A cable chain hangs from a short arm on the side of a robot's column. The arm's joint to the column needs bracing from below.

- Arm: 60 x 60 x 3 steel tube with 6 mm corners, square to the column's flat wall (8 thick) and welded to it.
- Chain and cables: about 60 N, hanging 190 from the wall. The chain takes up the space from 135 outward.
- The arm's underside has a cable slot that starts 140 from the wall and must stay open.
- The wall below the arm is free for 300.
- The load pulses with every lift stroke, about ten million times.
- Painted with the column; 150 a year.

The load is small but never stops pulsing, so the aim is to unload the arm's seam.

On its own, the joint takes 60 N x 0.19 m = 11.4 Nm over the arm's 60 mm depth: about 190 N of pull. A brace reaching 190 further down the wall makes the joint 250 deep and brings the pull to about 46 N.

A triangle of 8 mm S235 plate does this, cut flat and welded in. Its thickness matches the column's wall. The leg under the arm is 100 long, so it ends 35 before the chain and 40 before the slot. Both tips are cut blunt at 8, since a sharp point would burn away in welding.

The inner corner is cut off at 45 degrees, 8 along each edge, since the arm's own seam runs through it: a bead with legs of about 4 would hold a square corner some 2 off both wall and arm. The cut clears the bead by almost 3, so the plate lies against both.

The part in FreeCAD (millimetres):

```python
"""Arm gusset. The origin is where arm and wall meet: x runs out under the arm, and y runs down the column's wall."""

import FreeCAD as App
import Part
from FreeCAD import Vector

foot = 100
h = 190
tip = 8
snip = 8  # off the inner corner, to clear the arm's seam
t = 8

points = [(snip, 0), (foot, 0), (foot, tip), (tip, h), (0, h), (0, snip)]
outline = Part.makePolygon([Vector(x, y, 0) for x, y in points + points[:1]])
piece = Part.Face(outline).extrude(Vector(0, 0, t))

result = piece
Part.show(result)
```
